- Holds one side of a gear motor under the deck of a small indoor robot. Each motor sits between two of them.
- Datum: the deck's top face, z up, on the middle line of the bracket's slot.
- Deck: 3 mm thick, with a slot 12.2 mm long. It is 3.2 mm wide for the inner bracket and open to the deck's edge for the outer one. On the side away from the gearbox, the inner slot opens into a notch 11 mm wide and 15 mm long, which gives room for the upper nut.
- Gearbox: 18.8 mm wide and 22 mm high, its top against the deck's underside. It has through holes for M3 at z -5.25 and z -22.75.
- Above the deck, a frame leaves room 20 mm long and 5.5 mm high.
- Worst load: the whole robot, 10.3 N, on one wheel. It acts 22 mm outside the gearbox's outer edge and levers the inner bracket down, 20.3 mm inside that edge.
- Four a year.

The load tries to pull the bracket down through its slot: 10.3 x 22 / 20.3 = 11 N. A T shape takes that without a screw in the deck. I cut it from 3 mm acrylic by laser, which suits the 3.2 mm slot.

The stem is 12 mm wide. The head is 18 mm wide and 5 mm high, so it rests about 3 mm on the deck at each end of the slot and stays inside the room above. Shear at its two shoulders is 11 / (2 x 5 x 3) = 0.4 MPa.

Two 3.4 mm holes match the gearbox. The stem ends at z -28, which leaves 3.5 mm of material under the lower hole. The outer corners are rounded to 2 mm.

The model, in build123d:

```python
"""Motor bracket. A T that hangs in the deck by its head. It is drawn flat: y is the brief's z, and the origin lies in the deck's top, in one face of the T."""

from build123d import *

SIDES = (1, -1)  # left, right
M3_CLEAR = 3.4
TYRE_D = 68
AXLE_Z = TYRE_D / 2
CASE_H = 22
MOUNT_PITCH = 17.5
PLATE_T = 3
PLATE_Z = AXLE_Z + CASE_H / 2
DECK_Z = PLATE_Z + PLATE_T
BRACKET_W = 12
BRACKET_HEAD_W = 18
BRACKET_HEAD_H = 5
BRACKET_DROP = 28

with BuildPart() as bracket:
    with BuildSketch() as outline:
        Rectangle(BRACKET_W, BRACKET_DROP, align=(Align.CENTER, Align.MAX))
        Rectangle(BRACKET_HEAD_W, BRACKET_HEAD_H, align=(Align.CENTER, Align.MIN))
        fillet(outline.vertices().filter_by(lambda v: abs(v.Y) > 1), 2)
        with Locations(*[(0, AXLE_Z - DECK_Z + s * MOUNT_PITCH / 2) for s in SIDES]):
            Circle(M3_CLEAR / 2, mode=Mode.SUBTRACT)
    extrude(amount=PLATE_T)

result = bracket.part
```
